To register one colour with the next, each ink tray of a printing machine shifts by 5 mm each way sideways and lengthwise, and this slide is the middle layer between the two movements. Below it runs a sideways 60° dovetail, neck 60 and height 7, with a 4 mm gib strip on its front flank that M4 screws press from the front; 25 above that dovetail's shoulders lies the next slide, which needs a lengthwise dovetail of neck 50 and height 7. Stop pins of 4 mm limit both travels, one 18 ahead of the centre going down, the other 38 behind it coming from above, and the adjusting screws' keeper plates are fixed to the front and right faces, 17 above the shoulders. Neighbours stand at a pitch of 130, a pad presses with up to 1,178 N, and 800 slides are needed a year.

The slide is two crossed guides in one block, 114 x 96, milled from 6061-T6, then tumbled and anodised.

The groove below is widened by 4 for the gib and is 7.5 deep, so the block rests on the shoulders and not on the dovetail's top. That leaves 17.5 of solid metal above it, enough for the keepers' M4 threads in the front and right faces. Over the groove this metal is a bridge, which carries the pad's force to the shoulders on both sides. Even with all of it at the middle of the 64 wide opening, the moment is 1,178 x 64 / 4 = 18,850 N mm, and a section of 96 x 17.5 then sees about 4 MPa, far below the 240 MPa or so at which 6061-T6 yields.

Two M4 threads from the front reach the gib, 24 each side of the centre. One screw sets the play and the other locks the slide. The lower stop pin is pressed into a hole through the block. The upper pin runs in a slot 5 wide in the top dovetail, whose ends stop it after 5 each way.

At 96 wide, two neighbours moved fully towards each other would still have 24 between their blocks; the trays above meet first.

The model, in CadQuery:

```python
"""Cross slide. x runs to the back and y to the left; z = 0 lies 20 under the shoulders that the slide rests on."""

import math
import cadquery as cq

PITCH = 0.7  # M4, ISO 261, coarse
CORE = 3.3  # tap drill
FLANK = math.tan(math.radians(30))  # all dovetails are of 60 degrees
SLIDE_PLAY = 0.06  # at each flank
SMALL_GIB = 4


def dovetail(middle, root, crest, neck, play=0):
    """Section of a dovetail: neck wide at the level root, wider at the level crest."""
    narrow = neck / 2 + play
    wide = narrow + abs(crest - root) * FLANK
    return [(middle - narrow, root), (middle + narrow, root), (middle + wide, crest), (middle - wide, crest)]


def groove(middle, root, crest, neck, gib=0):
    """Section of the groove that runs on that dovetail; a gib of that thickness lies on its negative side."""
    return dovetail(middle - gib / 2, root, crest + math.copysign(0.5, crest - root), neck + gib, SLIDE_PLAY)


def tapped(d, depth):
    """A blind thread along x at its major diameter, with the rest of its core hole."""
    below = depth + 2.5 * PITCH
    return (
        cq.Workplane("XY")
        .polyline([(0, 0), (0, d / 2), (depth, d / 2), (depth, CORE / 2), (below, CORE / 2), (below + 0.3 * CORE, 0)])
        .close()
        .revolve(360, (0, 0, 0), (1, 0, 0))
    )


TAIL, LOCK_LEVEL = 7, 3.8  # height of the small dovetails, and of their lock screws
STAGE_LONG, STAGE_HALF = 57, 48
STAGE_TRIM = 5
STAGE_NECKS = (60, 50)
STAGE_PIN = 4
STAGE_PIN_X = (-18, 38)
STAGE_GIB_SCREWS = (-24, 24)
TRIM_AT = -28
KEEPER_SHEET = 4.76

low, high = 20, 45
slide = (
    cq.Workplane("XY", origin=(0, 0, low))
    .box(2 * STAGE_LONG, 2 * STAGE_HALF, high - low, centered=(True, True, False))
)
tail = cq.Workplane("YZ").polyline(dovetail(0, high, high + TAIL, STAGE_NECKS[1])).close().extrude(STAGE_LONG, both=True)
way = (
    cq.Workplane("XZ")
    .polyline(groove(0, low, low + TAIL, STAGE_NECKS[0], SMALL_GIB))
    .close()
    .extrude(STAGE_HALF, both=True)
)
slide = slide.union(tail).cut(way)

# Pin slot and pin hole
pin_slot = (
    cq.Workplane("XY", origin=(STAGE_PIN_X[1], 0, high + TAIL - 5))
    .slot2D(2 * STAGE_TRIM - 1 + STAGE_PIN + 1, STAGE_PIN + 1)
    .extrude(5)
)
pin_hole = (
    cq.Workplane("XY", origin=(STAGE_PIN_X[0], 0, low))
    .circle((STAGE_PIN - 0.02) / 2)
    .extrude(high + TAIL - low)
)
slide = slide.cut(pin_slot).cut(pin_hole)

# Stage lock screw and cross gib screw, through the wall into the groove
gib_threads = (
    cq.Workplane("YZ", origin=(-STAGE_LONG, 0, 0))
    .pushPoints([(y, low + LOCK_LEVEL) for y in STAGE_GIB_SCREWS])
    .circle(4 / 2)
    .extrude(STAGE_LONG - 20)
)
slide = slide.cut(gib_threads)

# Keeper screws and cross keeper screws
keeper_thread = tapped(4, math.ceil(12 - KEEPER_SHEET + 2 * PITCH))
for y in (TRIM_AT - 8, TRIM_AT + 8):
    slide = slide.cut(keeper_thread.translate((-STAGE_LONG, y, 37)))
cross_thread = keeper_thread.rotate((0, 0, 0), (0, 0, 1), 90)
for x in (-40, -26):
    slide = slide.cut(cross_thread.translate((x, -STAGE_HALF, 37)))

result = slide
```
